The front of a push-along toy truck needs a face with grille, lamps and bumper, and an opening through which a toy car 50 mm wide and 37 mm high rolls out of a chute. With X forward from the tail datum, Y from the centre plane and Z from the floor, in mm, it meets the bonnet along an arc from X 346 at the sides to X 359 in the middle, and lies over round wings of about 50 mm radius about X 329, Z 32; the body offers 3.2 mm holes at Y ±26, Z 87 in a 2 mm bulkhead whose front is at X 345.6, and downward-facing bosses for 2.6 mm screws at X 363, Y ±46, Z 40. The same screws hold the chassis pan, whose towers end at Z 38.2 below these bosses. The chute's floor ends at X 381, Z 21, between walls 55.4 mm apart, a child may pull anywhere with 90 N, and 50,000 are made a year.

I mould the whole face in ABS, headlamps included, pulled forward out of the tool. That leaves only the two screw holes across the pull, and two pins from below form them. Walls are 2 mm. Solid, the fog lamps would be 3 mm thick and the beak above the grille up to 5 mm, and both would show sink marks, so the core reaches into them from behind and leaves about 2 mm, measured square to the face.

The mouth is about 60 mm wide and 52 mm high. It is wider than the chute, and its lower edge is about 3 mm below the chute's floor, so a car doesn't catch on the frame as it leaves.

Two 3 mm pegs pass through the bulkhead and are heat-staked behind it; 90 N on one alone is 90 / 6.9 = 13 MPa. Two 1.8 mm tabs go under the wing bosses and hold the bumper's corners by screws. The lamps are shells that lie 1.6 mm proud on the wings. The grille's diamonds are blind pockets 0.5 mm deep, so they don't open into the bonnet.

The model, in build123d:

```python
"""Nose. Grille, mouth, bumper and headlamps in one moulding."""

import math
from functools import cache
from build123d import *

WALL = 2.0
DRAFT = 0.6
LEAN = math.tan(math.radians(DRAFT))
GAP = 0.15  # between neighbouring mouldings
PEG_D = 3.0
STEM_D = 4.0
STAKE_D = 4.8
STAKE_H = 1.2
CLEAR_D = 3.0
FRAME_Y = 33.5
BONNET_ROWS = [(274, 118, 113), (298, 116, 110.5), (322, 113, 107.8), (346, 108, 103.5), (364, 102.5, 97), (384, 92.5, 86)]
BONNET_SIDE = ((298.0, 48.6, 100.0), 0.185, 0.14)  # a point of the side, its taper forward and upward
BONNET_EDGE_R = 5.0
COWL_X, COWL_TIP_X = 346.0, 359.0
WING_X, WING_Z, WING_FOOT_Z = 329.0, 32.0, 44.5
WING_SECTION = [(49.3, 30), (50.3, 45), (47.8, 55), (42.3, 62), (35, 65.3), (8, 67.6)]  # (radius, y)
WING_BOSS = (363.0, 46.0, 40.0)
NOSE_TAB = 1.8
NOSE_PEGS, BULKHEAD_X = [(y, 87.0) for y in (-26, 26)], (343.6, 345.6)
NOSE_PLANS = [(3, 50, 388, 30, 389), (16, 50, 391, 33, 392), (45, 50, 381, 34, 382.5), (71, 49.5, 369.5, 35, 376), (94, 48, 365, 35, 375), (113, 44, 350, 34, 358)]
NOSE_PROUD, NOSE_WALL = 0.8, 2.0
MOUTH_Y, MOUTH_Z, MOUTH_DEPTH = 29.5, (17.8, 69.0), 8.0
GRILLE, GRILLE_DEPTH = [(0, 70.5), (31, 70.5), (32, 91.5), (13, 92), (0, 87.5)], 0.5
MESH_PITCH, MESH_BAR, MESH_DEPTH = (4.6, 4.2), 1.0, 0.5
BEAK = [(87.5, [(364, 1), (376.3, 0)]), (94, [(364, 21), (378, 0)]), (105.3, [(352, 9), (361.5, 0)])]  # (z, half plan)
EYEBROW = [(3, 94.5), (15, 95), (33, 100.5), (15, 98.5)]
BUMPER_X, BUMPER_FOOT = 356.5, [(356.5, 10.5), (381, 4.5)]
BUMPER_PLANS = [(3, [(350, 68), (368, 67), (373.5, 60), (379.5, 49), (387, 27)]),
                (36, [(350, 68), (367.5, 67.4), (375, 60.5), (382.5, 49), (389.5, 27)]),
                (45.5, [(350, 67.9), (366.5, 67.2), (374.5, 60.5), (380.5, 49), (384, 27)])]  # (z, plan)
BUMPER_INTAKE, BUMPER_BROW = [(39, 29), (57, 30.5), (59.5, 21.5), (48, 19.5)], [(35, 36), (63, 38), (63, 35.5), (35, 33)]
INTAKE_SLATS_Z = (24.0, 27.3)
FOG_LAMP = [(33, 15.5), (46, 15.5), (50.5, 11), (47.5, 6), (32.5, 5.5)]
LAMP_R, LAMP_X, LAMP_Y, LAMP_Z, LAMP_H = 41.0, 348.0, 42.0, 70.0, 1.6
LAMP_RING = (53.0, 53.0, 6.0)


def side(y):
    """The plane (x, z) on the right side, facing outward."""
    return Plane.XZ.offset(y)


def front(x):
    return Plane.YZ.offset(x)


def level(z):
    return Plane.XY.offset(z)


def outline(points, plane=Plane.XY, inset=0.0):
    """A face within a polygon whose corners may be rounded; inset moves all its sides inward."""
    if sum(a[0] * b[1] - a[1] * b[0] for a, b in zip(points, [*points[1:], points[0]])) < 0:
        points = points[::-1]
    corners = [Vector(*p[:2]) for p in points]
    inward = [Vector(0, 0, 1).cross((b - a).normalized()) for a, b in zip(corners, [*corners[1:], corners[0]])]
    turns = list(zip([inward[-1], *inward], inward))
    corners = [p + (m + n) / (1 + m.dot(n)) * inset for p, (m, n) in zip(corners, turns)]
    with BuildSketch() as sketch:
        Polygon(*corners, align=None)
        for p, corner, (m, n) in zip(points, corners, turns):
            if len(p) > 2:
                fillet(sketch.vertices().sort_by_distance(corner)[0], max(p[2] - math.copysign(1, m.cross(n).Z) * inset, 0.2))
    return plane * sketch.face()


def prism(points, plane, depth, draft=0.0, inset=0.0):
    """An outline drawn out from its plane; with draft it narrows on the way."""
    near = outline(points, plane, inset)
    if not draft:
        return Solid.extrude(near, plane.z_dir * depth)
    far = outline(points, plane.offset(depth), inset + abs(depth) * math.tan(math.radians(draft)))
    return Solid.make_loft([near.outer_wire(), far.outer_wire()], ruled=True)


def through(points, plane, inset=0.0, reach=400.0):
    return prism(points, plane.offset(-reach), 2 * reach, inset=inset)


def rect(u0, u1, v0, v1, r=None):
    return [(u, v, r) if r else (u, v) for u, v in ((u0, v0), (u1, v0), (u1, v1), (u0, v1))]


def both_u(half):
    """A half outline and its mirror image across u = 0."""
    return [*half, *((-p[0], *p[1:]) for p in half[::-1] if p[0])]


def both_v(half):
    return [*half, *((p[0], -p[1], *p[2:]) for p in half[::-1] if p[1])]


def block(x0, x1, y0, y1, z0, z1):
    return Solid.make_box(abs(x1 - x0), abs(y1 - y0), abs(z1 - z0), Plane((min(x0, x1), min(y0, y1), min(z0, z1))))


def rod(plane, u, v, d, length, draft=0.0):
    """A round peg or hole, d across at the plane; with draft it narrows on the way."""
    at = Plane(plane.from_local_coords((u, v)), z_dir=plane.z_dir * math.copysign(1, length))
    far = d / 2 - abs(length) * math.tan(math.radians(draft))
    return Solid.make_cone(d / 2, far, abs(length), at) if draft else Solid.make_cylinder(d / 2, abs(length), at)


def stake(plane, u, v, grip, room, staked):
    """A peg that reaches grip behind its plane. Staked, it has a head in the room there; as moulded it is plain and longer."""
    if not staked:
        return rod(plane, u, v, PEG_D, -grip - STAKE_H * (STAKE_D / (PEG_D - 2 * grip * LEAN)) ** 2, DRAFT)
    return rod(plane, u, v, PEG_D, -grip - STAKE_H / 2, DRAFT) + (rod(plane.offset(-grip - STAKE_H), u, v, STAKE_D, 2 * STAKE_H) & room)


def pair(shape, plane=Plane.XZ):
    return [shape, shape.mirror(plane)]


def bowed(corners, tip, plane):
    """A symmetric plan: straight from corner to corner on each side, closed in front by an arc through tip."""
    left = [Vector(*p) for p in corners]
    run = [*left[::-1], *(Vector(p.X, -p.Y) for p in left)]
    return plane * Wire([*(Edge.make_line(a, b) for a, b in zip(run, run[1:])), Edge.make_three_point_arc(run[-1], (tip, 0), run[0])])


def stroke(path, width):
    """The outline of a narrow band along a path."""
    points = [Vector(*p) for p in path]
    normals = [(b - a).normalized().cross(Vector(0, 0, 1)) for a, b in zip(points, points[1:])]
    mitres = [(m + n) / (1 + m.dot(n)) * width / 2 for m, n in zip([normals[0], *normals], [*normals, normals[-1]])]
    return [(q.X, q.Y) for q in (*(p + m for p, m in zip(points, mitres)), *(p - m for p, m in zip(points[::-1], mitres[::-1])))]


def bonnet_y(x, z):
    (x0, y0, z0), taper, tumble = BONNET_SIDE
    return y0 - taper * (x - x0) - tumble * (z - z0)


@cache
def bonnet_form(w):
    sections = []
    for x, top, edge in BONNET_ROWS:
        with BuildSketch() as section:
            with BuildLine():
                shoulder, foot = (bonnet_y(x, edge - w) - w, edge - w), (bonnet_y(x, WING_FOOT_Z + 4) - w, WING_FOOT_Z + 4)
                Polyline((-shoulder[0], shoulder[1]), (-foot[0], foot[1]), foot, shoulder)
                ThreePointArc(shoulder, (0, top - w), (-shoulder[0], shoulder[1]))
            make_face()
            fillet(section.vertices().group_by(Axis.Y)[-1], BONNET_EDGE_R - w)
        sections.append(front(x) * section.wire())
    return Solid.make_loft(sections)


def cowl_form(grow=0.0):
    """All that lies behind the joint between bonnet and nose."""
    with BuildPart() as form:
        extrude(Face(bowed([(200, 80), (COWL_X + grow, 80), (COWL_X + grow, FRAME_Y - 2)], COWL_TIP_X + grow, level(0))), 130, dir=(0, 0, 1))
    return form.solid()


@cache
def wing_form(w):
    """Both front wings, as one drum about a line across the truck."""
    points = [Vector(*p) for p in WING_SECTION]
    crown = Edge.make_spline(points[:-1], tangents=[(0.06, 1), points[-1] - points[-2]])
    curve = [crown @ t + (crown % t).cross(Vector(0, 0, -1)) * w for t in (k / 8 for k in range(9))]
    with BuildPart() as form:
        with BuildSketch():
            with BuildLine():
                Spline(*curve)
                Polyline(curve[-1], curve[-1] + points[-1] - points[-2], (points[-1].X, 0), (curve[0].X, 0), curve[0])
            make_face()
        revolve(axis=Axis.Y, revolution_arc=-180)
        mirror(about=Plane.XZ)
    return form.solid().translate((WING_X, 0, WING_Z))


@cache
def grille_form(w):
    plans = [bowed([(340, rear - w), (x - 0.8 * w, y - 0.6 * w)], tip - w, level(z)) for z, rear, x, y, tip in NOSE_PLANS]
    with BuildPart() as form:
        add(Solid.make_loft(plans, ruled=True))
        add(bonnet_form(w - NOSE_PROUD) + block(330, 400, -70, 70, 0, WING_FOOT_Z + 4.5), mode=Mode.INTERSECT)
    return form.solid()


@cache
def bumper_form(w):
    plans = [outline(both_v(plan), level(z), w).outer_wire() for z, plan in BUMPER_PLANS]
    with BuildPart() as form:
        add(Solid.make_loft(plans, ruled=True))
        add(above_bumper(w), mode=Mode.SUBTRACT)
    return form.solid()


def above_bumper(w=0.0):
    top = BUMPER_PLANS[-1][0] - w
    return through([(340, top - 0.1), (400, top - 1.2), (400, 100), (340, 100)], side(0))


def nose_face(x_at):
    """All that lies in front of the mouth's slanting frame, moved back by x_at."""
    edge = [(x - x_at, z) for z, _, x, _, _ in NOSE_PLANS[1:4]]
    return through([*edge, (edge[-1][0] - 2, 78), (420, 78), (420, 10), (edge[0][0], 10)], side(0))


def mouth(grow=0.0):
    return prism(rect(-MOUTH_Y - 0.6 - grow, MOUTH_Y + 0.6 + grow, MOUTH_Z[0] - 0.3 - grow, MOUTH_Z[1] + 0.5 + grow), front(400), -45, 0.8)


def lamp_zone():
    with BuildPart() as zone:
        add(prism([(LAMP_Y - 0.5, 43), (75, 43), (75, LAMP_Z + 0.5), (LAMP_Y + 5, LAMP_Z + 0.5, 7), (LAMP_Y - 0.5, 56)], front(LAMP_X), 40, 1))
        add(rod(side(0), WING_X, WING_Z, 2 * LAMP_R, -90), mode=Mode.SUBTRACT)
    return zone.solid()


def grille_x(y, z):
    """How far forward the grille's face lies."""
    def on_arc(plan):
        _, _, x, corner, tip = plan
        radius = (corner ** 2 + (tip - x) ** 2) / (2 * (tip - x))
        return tip - radius + math.sqrt(radius ** 2 - y ** 2)
    low, high = NOSE_PLANS[3:5]
    return on_arc(low) + (on_arc(high) - on_arc(low)) * (z - low[0]) / (high[0] - low[0]) - GRILLE_DEPTH


def grille_mesh():
    """Blind diamonds."""
    dy, dz = MESH_PITCH
    a, b = dy / 2 - MESH_BAR * 0.7, dz / 2 - MESH_BAR * 0.65
    panel = outline(both_u(GRILLE), inset=1.7)
    spots = [((i + j % 2 / 2) * dy, GRILLE[0][1] + 2.2 + j * dz / 2) for i in range(-8, 8) for j in range(10)]
    pockets = []
    for y, z in spots:
        if panel.is_inside((y, z)):
            x, across, up = grille_x(y, z) - MESH_DEPTH, (grille_x(y + a, z) - grille_x(y - a, z)) / 2, (grille_x(y, z + b) - grille_x(y, z - b)) / 2
            floor = Wire.make_polygon([(x - across, y - a, z), (x - up, y, z - b), (x + across, y + a, z), (x + up, y, z + b)])
            pockets.append(Solid.extrude(Face(floor), (1, 0, 0)))
    return pockets


def beak_form(w):
    """The beak, or the hollow that leaves a wall of about w square to its faces."""
    return Solid.make_loft([outline(both_v([(half[0][0] - 8, half[0][1]), *half]), level(z)).outer_wire() for z, half in BEAK], ruled=True).translate((-1.6 * w, 0, -0.2 * w))


def below_bumper():
    return through([(330, BUMPER_FOOT[0][1] + 6), *BUMPER_FOOT, (400, BUMPER_FOOT[1][1] - 0.5), (400, -20), (330, -20)], side(0))


def wing_seat(w):
    """The room that the wings take out of the nose."""
    return wing_form(w) & through([(300, 41), (400, 42), (400, 100), (300, 100)], side(0)) - block(290, 410, 1.4 - FRAME_Y, FRAME_Y - 1.4, 0, 110)


staked = True

y, z, r = LAMP_RING
x_tab, y_tab, z_tab = WING_BOSS
with BuildPart() as nose:
    add(grille_form(0))
    add(prism(both_u(GRILLE), front(355), 40) - grille_form(GRILLE_DEPTH), mode=Mode.SUBTRACT)
    add([beak_form(0), *pair(prism(EYEBROW, front(350), 40) & grille_form(0).translate((0.9, 0, 0))), bumper_form(0)])
    # brows, intakes and fog lamps of the bumper
    for points, grow, height in ((BUMPER_BROW, 0, 1.5), (BUMPER_INTAKE, 2, 2), (FOG_LAMP, 0, 2.4)):
        add(pair(prism(points, front(362), 30, DRAFT, inset=-grow) & bumper_form(0).translate((height, 0, 0))))
    for points, inset, height in ((BUMPER_INTAKE, 0, -0.4), (FOG_LAMP, 1.7, 1)):
        add(pair(prism(points, front(392), -30, DRAFT, inset=inset) - bumper_form(0).translate((height, 0, 0))), mode=Mode.SUBTRACT)
    add([half for z_slat in INTAKE_SLATS_Z for half in pair(prism(rect(50, 59.8, z_slat - 0.7, z_slat + 0.7), front(362), 30, DRAFT) & bumper_form(0).translate((1.2, 0, 0)))])
    add((grille_form(NOSE_WALL) + bumper_form(NOSE_WALL)) - (mouth(NOSE_WALL) & nose_face(MOUTH_DEPTH)), mode=Mode.SUBTRACT)
    # hollows behind the beak and the fog lamps, against sink marks
    add(beak_form(NOSE_WALL) & block(365, 376, -5, 5, 89, 97), mode=Mode.SUBTRACT)
    add(pair(prism(FOG_LAMP, front(362), 30, DRAFT, inset=NOSE_WALL) & bumper_form(NOSE_WALL).translate((1, 0, 0))), mode=Mode.SUBTRACT)
    add([mouth(), below_bumper()], mode=Mode.SUBTRACT)
    # headlamps, lying on the wings
    ring = rod(front(360), y, z, 2 * r, 30) - rod(front(360), y, z, 2 * r - 2.4, 30)
    flash = prism(stroke([(y + 1.5, z + r - 1), (y + 2.5, z + r + 3), (y + 5, z + r + 5.5)], 1.3), front(355), 30)
    add(pair((wing_form(-LAMP_H) & lamp_zone()) + ((ring + flash) & wing_form(-LAMP_H - 0.6))))
    add([cowl_form(GAP), block(330, BUMPER_X, -80, 80, 0, 46), wing_seat(-GAP)], mode=Mode.SUBTRACT)
    # pegs and screw tabs
    shoulder = front(BULKHEAD_X[1] + 0.05)
    behind = block(330, BULKHEAD_X[0] - 0.04, -40, 40, 70, 100)
    pegs = [(rod(shoulder, y, z, STEM_D, 32, -DRAFT) & grille_form(1.5)) + stake(shoulder, y, z, WALL + 0.1, behind, staked) for y, z in NOSE_PEGS]
    tab = prism(rect(y_tab - 5, y_tab + 5, z_tab - NOSE_TAB, z_tab), front(x_tab - 4), 26, -DRAFT, inset=0.1) & bumper_form(1)
    add([*pegs, *pair(tab - rod(level(z_tab + 1), x_tab, y_tab, CLEAR_D, -4))])
    add(grille_mesh(), mode=Mode.SUBTRACT)

result = nose.part
```
